Closing the rod end of a 40 mm bore air cylinder (1.0 MPa, proved at 1.5), this cover meets the barrel 27 mm behind its outer mounting face, from which all depths here run, seals in the bore with a 1.5 mm cord O-ring, and stops the piston at 36 mm. It holds four 9.6 mm sleeve nuts, 23 mm long, pulling 2.9 kN each on M6 tie rods at a 38 mm square; a 16 x 20 x 16 bush and a 16 x 24 x 5.5 wiper seal for the 16 mm rod; a 20 x 28 x 7 cushion seal for a 20 mm spear reaching in to 8.5 mm; and, in one side face, a G1/4 port at 14 mm and an M4 x 0.5 metering needle, whose 6.9 mm head carries an O-ring and is kept in by an 8 x 0.8 retaining ring. In front it needs a 35 mm d11 boss, 4 mm long, and must stay behind the rod's spanner flats, 21.5 mm ahead; 5,000 a year.

So many cavities in one block would waste most of a sawn billet, and 5,000 a year carries a die, so the cover is die-cast in A380. Seats, grooves and threads are then machined.

- **Spear room:** a drafted cavity with its floor at 7.5 mm takes the spear with 1 mm to spare. The port opens straight into it.
- **Side face:** the needle sits at 19.5 mm, only 5.5 mm from the port lengthwise. They would overlap on the centre line, so the port moves 4.5 mm one way and the needle 9 mm the other.
- **Nuts:** they seat 24 mm deep and stay below the face. The wall between one nut hole and the needle's bore is 1.4 mm, the thinnest beside a bore that must stay tight, so castings need leak testing.
- **Nose:** it runs 17 mm forward to house bush and wiper seal, and stops 4.5 mm short of the flats.
- **Coring:** pockets between the nut bosses, up to 22 mm deep, remove thick metal.
- **Landing:** the piston meets a solid ring outside 29 mm, clear of the cushion groove's lip.

The part in CadQuery (millimetres):

```python
"""Rod cover."""

from math import atan2, cos, degrees, radians, sin, sqrt, tan
import cadquery as cq

BORE = 40
SQUARE = 52
BOLT_SQUARE = 38
PILOT_D, PILOT_L = 34.9, 4  # 35 d11
LEAD = 0.5  # lead-in of seats and shafts
EDGE = 0.3  # small chamfers
COVER_L, COVER_R, COVER_EDGE = 27, 4, 0.5
DRAFT, CORE_DRAFT = 1, 2
PANEL_W, PANEL_STEP = 34, 0.2  # the die's slide leaves a seam on each side of the port face
NOSE_D, NOSE_L, NOSE_EDGE, NOSE_BLEND = 31.5, 17, 1, 2.5
POCKET_WALL, POCKET_INNER_D, POCKET_R, NUT_BOSS_D, FLOOR_R = 1.8, 36.2, 1.5, 14, 0.5
PORT_POCKET_DEPTH, PORT_POCKET_EDGE = 3, 5
POCKET_DEPTH, MID_POCKET_DEPTH, MID_POCKET_EDGE, NEEDLE_POCKET_DEPTH = 22, 4, -5, 13.5
NUT_HOLE_D = 11
NUT_SEAT, NUT_HOLE_DRAFT, TIE_HOLE_D = 24, 1.2, 6.3
SPIGOT_D, SPIGOT_L = 39.95, 9  # 40 f8
GASKET_ROOT_D, GASKET_GROOVE_W, GASKET_AT = 37.7, 2, 32
CAVITY_D, CAVITY_FLOOR = 22.4, 7.5  # close round the spear, so that the cavity's rim backs the cushion seal
CUSHION_GROOVE_D, CUSHION_GROOVE_W, CUSHION_MOUTH_D, CUSHION_MOUTH_L = 28, 7, 25.2, 5
LANDING_D, LANDING_STEP = 29, 0.5  # the piston lands on the solid ring outside this; the groove's lip stands back
CORED_D, CORED_W, CORED_DEPTH, CORED_START, CORED_SPAN = 42.8, 1.5, 3.6, -12, 46  # thins the port block from outside the gasket
VENT_W, VENT_DEPTH = 5, 1  # keeps the bypass and the rim open behind the landed piston
BUSH_OD = 20
BUSH_L = 16
ROD_HOLE_D = 16.6
WIPER_MOUTH_D = 20
WIPER_MOUTH_L, ROD_GROOVE_D, ROD_GROOVE_W = 1.5, 24, 5.5
COVER_TOP = COVER_L + SPIGOT_L
CUSHION_SEAT = COVER_TOP - CUSHION_MOUTH_L - CUSHION_GROOVE_W
BUSH_FLOOR = CAVITY_FLOOR - BUSH_L
ROD_GROOVE_AT = WIPER_MOUTH_L - NOSE_L
PORT_AT, PORT_OFFSET = 14, 4.5
PORT_THREAD = 13.16
PORT_DRILL = 11.8
PORT_SEAT_D, PORT_SEAT_H = 20, 25
PORT_FULL_THREAD, TAP_LEAD, PORT_FLOOR_H = 12, 2.7, 8  # the port opens straight into the cavity
PORT_THREAD_L = PORT_FULL_THREAD + TAP_LEAD
NEEDLE_AT, NEEDLE_OFFSET, NEEDLE_MOUTH_D = 19.5, 9, 8
NEEDLE_BORE, NEEDLE_FLOOR_H, NEEDLE_SEAT_H = 7, 18.7, 11.5  # the bore narrows under the ring, for a wall to the tie-rod nut
NEEDLE_THREAD, NEEDLE_PITCH = 4, 0.5
ORIFICE_D, ORIFICE_END_H, BYPASS_D, BYPASS_H = 2, 3.5, 1.6, 13.2
CIRCLIP_OD = 8.4
CIRCLIP_GROOVE_W, CIRCLIP_TOP_H = 0.9, 24.7
NEEDLE_LEDGE_H = CIRCLIP_TOP_H - CIRCLIP_GROOVE_W
VENT_ANGLE = degrees(atan2(NEEDLE_OFFSET, BYPASS_H))
NEEDLE_TAP_H = NEEDLE_SEAT_H + 1.5 * NEEDLE_PITCH
CORNERS = [(x * BOLT_SQUARE / 2, y * BOLT_SQUARE / 2) for x, y in ((1, 1), (-1, 1), (-1, -1), (1, -1))]


def slope(angle):
    return tan(radians(angle))


def turned(*points, plane="XZ", origin=(0, 0, 0)):
    """A round piece about the plane's upright axis, from the (diameter, height) corners of half its section."""
    return (
        cq.Workplane(plane, origin=origin)
        .polyline([(d / 2, h) for d, h in points])
        .close()
        .revolve(360, (0, 0), (0, 1))
    )


def rounded_square(side, radius):
    return cq.Sketch().rect(side, side).vertices().fillet(radius)


def cover_block():
    """The square die casting: outer face at z = 0, barrel toward +z, port face toward +y."""
    top_pocket = pocket_core(NEEDLE_POCKET_DEPTH)  # shallow beside the port
    for depth, edge in ((PORT_POCKET_DEPTH, PORT_POCKET_EDGE), (MID_POCKET_DEPTH, MID_POCKET_EDGE)):
        top_pocket = top_pocket.cut(
            cq.Workplane("XY", origin=(-(edge + SQUARE / 2), 0, depth))
            .rect(SQUARE, SQUARE)
            .extrude(NEEDLE_POCKET_DEPTH, taper=-2 * CORE_DRAFT)
        )
    floors = sorted(top_pocket.faces("|Z").vals(), key=lambda face: face.Center().z)[1:]
    floor_edges = [edge for floor in floors for edge in floor.Edges()]
    top_pocket = top_pocket.newObject(floor_edges).fillet(FLOOR_R).mirror("YZ")

    pocket = pocket_core(POCKET_DEPTH).faces(">Z").edges().fillet(FLOOR_R)

    nut_hole = turned(
        (0, 0),
        (NUT_HOLE_D, 0),
        (NUT_HOLE_D - 2 * NUT_SEAT * slope(NUT_HOLE_DRAFT), NUT_SEAT),
        (0, NUT_SEAT),
    ).edges(">Z").fillet(FLOOR_R)

    block = (
        cq.Workplane("YX", origin=(0, 0, COVER_L))
        .placeSketch(rounded_square(SQUARE, COVER_R))
        .extrude(COVER_L, taper=DRAFT)
        .faces("<Z").edges().fillet(COVER_EDGE)
        .cut(slide_face(SQUARE))
        .cut(top_pocket)
    )
    for angle in (90, 180, 270):
        block = block.cut(pocket.rotate((0, 0, 0), (0, 0, 1), angle))
    for x, y in CORNERS:
        block = block.cut(nut_hole.translate((x, y, 0)))
    return block


def slide_face(reach):
    """All that lies over the sunk panel of the port face, out to reach from the axis."""
    inner = SQUARE / 2 - PANEL_STEP
    return (
        cq.Workplane("YZ")
        .polyline([(inner - COVER_L * slope(DRAFT), 0), (reach, 0), (reach, COVER_L), (inner, COVER_L)])
        .close()
        .extrude(PANEL_W / 2, both=True)
    )


def barrel_seam():
    """What the chamfer takes off the edge that meets the barrel."""
    kept = (
        cq.Workplane("YX", origin=(0, 0, COVER_L))
        .placeSketch(rounded_square(SQUARE - 2 * COVER_EDGE, COVER_R - COVER_EDGE))
        .extrude(2 * COVER_EDGE, taper=-45)
    )
    return (
        cq.Workplane("XY", origin=(0, 0, COVER_L - 2 * COVER_EDGE))
        .rect(2 * SQUARE, 2 * SQUARE)
        .extrude(2 * COVER_EDGE)
        .cut(kept)
    )


def pocket_outline(z):
    """A cored pocket between the hub, two nut bosses and the outer wall, z below the cover's face."""
    lean = z * slope(CORE_DRAFT)
    top = SQUARE / 2 - COVER_L * slope(DRAFT) - POCKET_WALL - lean
    hub, boss, corner = POCKET_INNER_D / 2 + lean, NUT_BOSS_D / 2 + lean, POCKET_R - lean
    nut = cq.Vector(BOLT_SQUARE / 2, BOLT_SQUARE / 2)
    along = ((hub + corner) ** 2 - (boss + corner) ** 2 + nut.Length ** 2) / (2 * nut.Length)
    across = sqrt((hub + corner) ** 2 - along ** 2)
    low = cq.Vector((along - across) / sqrt(2), (along + across) / sqrt(2))  # centre of the corner between hub and boss
    high = cq.Vector(nut.x - sqrt((boss + corner) ** 2 - (top - corner - nut.y) ** 2), top - corner)  # and between boss and wall
    on_hub, on_wall = low.normalized() * hub, cq.Vector(high.x, top)
    boss_low, boss_high = (nut + (centre - nut).normalized() * boss for centre in (low, high))
    side = (
        cq.Workplane("XY", origin=(0, 0, z))
        .moveTo(on_hub.x, on_hub.y)
        .radiusArc((boss_low.x, boss_low.y), -corner)
        .radiusArc((boss_high.x, boss_high.y), boss)
        .radiusArc((on_wall.x, on_wall.y), -corner)
        .wire()
        .val()
    )
    wall = cq.Edge.makeLine(cq.Vector(on_wall.x, top, z), cq.Vector(-on_wall.x, top, z))
    hub_arc = cq.Edge.makeThreePointArc(
        cq.Vector(-on_hub.x, on_hub.y, z), cq.Vector(0, hub, z), cq.Vector(on_hub.x, on_hub.y, z)
    )
    return cq.Wire.assembleEdges([*side.Edges(), *side.mirror("YZ").Edges(), wall, hub_arc])


def pocket_core(depth):
    return cq.Workplane(obj=cq.Solid.makeLoft([pocket_outline(z) for z in (0, depth)], True))


def port_cavity(top):
    """The cored room that the cushion spear runs into, from its floor up to top."""
    floor_d, top_d = (CAVITY_D + 2 * (z - CUSHION_SEAT) * slope(CORE_DRAFT) for z in (CAVITY_FLOOR, top))
    return (
        turned((0, CAVITY_FLOOR), (floor_d, CAVITY_FLOOR), (top_d, top), (0, top))
        .edges("<Z").fillet(FLOOR_R)
    )


def cored_outline(height):
    """The cored slot's outline, height above its floor."""
    half_w = CORED_W / 2 + height * slope(CORE_DRAFT)
    inner, outer = CORED_D / 2 - half_w, CORED_D / 2 + half_w
    end = 90 - CORED_START
    start = end - CORED_SPAN
    middle = (start + end) / 2

    def at(radius, angle, ahead=0):
        c, s = cos(radians(angle)), sin(radians(angle))
        return radius * c - ahead * s, radius * s + ahead * c

    return (
        cq.Workplane("XY", origin=(0, 0, COVER_L - CORED_DEPTH + height))
        .moveTo(*at(outer, start))
        .threePointArc(at(outer, middle), at(outer, end))
        .threePointArc(at(CORED_D / 2, end, half_w), at(inner, end))
        .threePointArc(at(inner, middle), at(inner, start))
        .threePointArc(at(CORED_D / 2, start, -half_w), at(outer, start))
        .wire()
        .val()
    )


def cored_slot():
    """A curved slot in the barrel face, beside the spigot and behind the port; it holds no pressure."""
    slot = cq.Solid.makeLoft([cored_outline(height) for height in (0, CORED_DEPTH + 1.5)], True)
    return cq.Workplane(obj=slot).faces("<Z").edges().fillet(FLOOR_R)


def cover():
    """The cover without its nose and rod bore: block, pilot, spigot, cushion groove, port, needle seat and bypass."""
    top = SQUARE / 2
    pilot = turned(
        (0, -PILOT_L), (PILOT_D - 2 * LEAD, -PILOT_L), (PILOT_D, LEAD - PILOT_L), (PILOT_D, 0), (0, 0)
    )
    spigot = turned(
        (0, COVER_L),
        (SPIGOT_D, COVER_L),
        (SPIGOT_D, COVER_TOP - LEAD),
        (SPIGOT_D - 2 * LEAD, COVER_TOP),
        (0, COVER_TOP),
    )
    gasket_groove = turned(
        (GASKET_ROOT_D, GASKET_AT - GASKET_GROOVE_W / 2),
        (BORE, GASKET_AT - GASKET_GROOVE_W / 2),
        (BORE, GASKET_AT + GASKET_GROOVE_W / 2),
        (GASKET_ROOT_D, GASKET_AT + GASKET_GROOVE_W / 2),
    )
    landing = COVER_TOP - LANDING_STEP
    cushion_seat = turned(
        (0, CUSHION_SEAT),
        (CUSHION_GROOVE_D, CUSHION_SEAT),
        (CUSHION_GROOVE_D, CUSHION_SEAT + CUSHION_GROOVE_W),
        (CUSHION_MOUTH_D, CUSHION_SEAT + CUSHION_GROOVE_W),
        (CUSHION_MOUTH_D, landing - EDGE),
        (CUSHION_MOUTH_D + 2 * EDGE, landing),
        (LANDING_D, landing),
        (LANDING_D, COVER_TOP),
        (0, COVER_TOP),
    )
    vent = (
        cq.Workplane("XY", origin=(0, 0, COVER_TOP - VENT_DEPTH))
        .rect(VENT_W, BORE + 1)
        .extrude(VENT_DEPTH)
        .rotate((0, 0, 0), (0, 0, 1), VENT_ANGLE)
    )
    port = turned(
        (0, PORT_FLOOR_H),
        (PORT_DRILL, PORT_FLOOR_H),
        (PORT_DRILL, PORT_SEAT_H - PORT_THREAD_L),
        (PORT_THREAD, PORT_SEAT_H - PORT_THREAD_L),
        (PORT_THREAD, PORT_SEAT_H - EDGE),
        (PORT_THREAD + 2 * EDGE, PORT_SEAT_H),
        (PORT_SEAT_D, PORT_SEAT_H),
        (PORT_SEAT_D, top),
        (0, top),
        plane="XY",
        origin=(PORT_OFFSET, 0, PORT_AT),
    )
    needle_seat = turned(
        (0, ORIFICE_END_H),
        (ORIFICE_D, ORIFICE_END_H),
        (ORIFICE_D, NEEDLE_SEAT_H),
        (NEEDLE_THREAD - NEEDLE_PITCH, NEEDLE_SEAT_H),
        (NEEDLE_THREAD - NEEDLE_PITCH, NEEDLE_TAP_H),
        (NEEDLE_THREAD, NEEDLE_TAP_H),
        (NEEDLE_THREAD, NEEDLE_FLOOR_H),
        (NEEDLE_BORE, NEEDLE_FLOOR_H),
        (NEEDLE_BORE, NEEDLE_LEDGE_H - LEAD),
        (NEEDLE_BORE + 2 * LEAD * slope(30), NEEDLE_LEDGE_H),  # lead-in for the O-ring
        (CIRCLIP_OD, NEEDLE_LEDGE_H),
        (CIRCLIP_OD, CIRCLIP_TOP_H),
        (NEEDLE_MOUTH_D, CIRCLIP_TOP_H),
        (NEEDLE_MOUTH_D, top - LEAD),
        (NEEDLE_MOUTH_D + 2 * LEAD, top),
        (0, top),
        plane="XY",
        origin=(-NEEDLE_OFFSET, 0, NEEDLE_AT),
    )
    bypass = (
        cq.Workplane("XY", origin=(-NEEDLE_OFFSET, BYPASS_H, NEEDLE_AT))
        .circle(BYPASS_D / 2)
        .extrude(COVER_TOP - NEEDLE_AT)
    )
    return (
        cover_block()
        .cut(barrel_seam())
        .union(pilot)
        .union(spigot)
        .cut(gasket_groove)
        .cut(port_cavity(CUSHION_SEAT))
        .cut(cored_slot())
        .cut(cushion_seat)
        .cut(vent)
        .copyWorkplane(cq.Workplane("XY", origin=(0, 0, COVER_L)))
        .pushPoints(CORNERS)
        .cskHole(TIE_HOLE_D, TIE_HOLE_D + 2 * LEAD, 90)
        .cut(port)
        .cut(needle_seat)
        .cut(bypass)
    )


def nose():
    """The rod cover's cast boss, ahead of its pilot."""
    tip_d = NOSE_D - 2 * (NOSE_L - PILOT_L - NOSE_BLEND) * slope(CORE_DRAFT)
    return (
        turned(
            (0, -NOSE_L),
            (tip_d, -NOSE_L),
            (NOSE_D, -PILOT_L - NOSE_BLEND),
            (PILOT_D - 2 * LEAD, -PILOT_L),
            (0, -PILOT_L),
        )
        .edges(cq.selectors.RadiusNthSelector(1)).fillet(NOSE_BLEND)
        .edges("<Z").fillet(NOSE_EDGE)
    )


rod_bore = turned(
    (0, -NOSE_L),
    (WIPER_MOUTH_D + 2 * EDGE, -NOSE_L),
    (WIPER_MOUTH_D, EDGE - NOSE_L),
    (WIPER_MOUTH_D, ROD_GROOVE_AT),
    (ROD_GROOVE_D, ROD_GROOVE_AT),
    (ROD_GROOVE_D, ROD_GROOVE_AT + ROD_GROOVE_W),
    (ROD_HOLE_D, ROD_GROOVE_AT + ROD_GROOVE_W),
    (ROD_HOLE_D, BUSH_FLOOR),
    (BUSH_OD, BUSH_FLOOR),
    (BUSH_OD, CAVITY_FLOOR - EDGE),
    (BUSH_OD + 2 * LEAD, CAVITY_FLOOR - EDGE + LEAD / slope(30)),  # lead-in for the bush
    (0, CAVITY_FLOOR - EDGE + LEAD / slope(30)),
)

result = cover().union(nose()).cut(rod_bore)
```
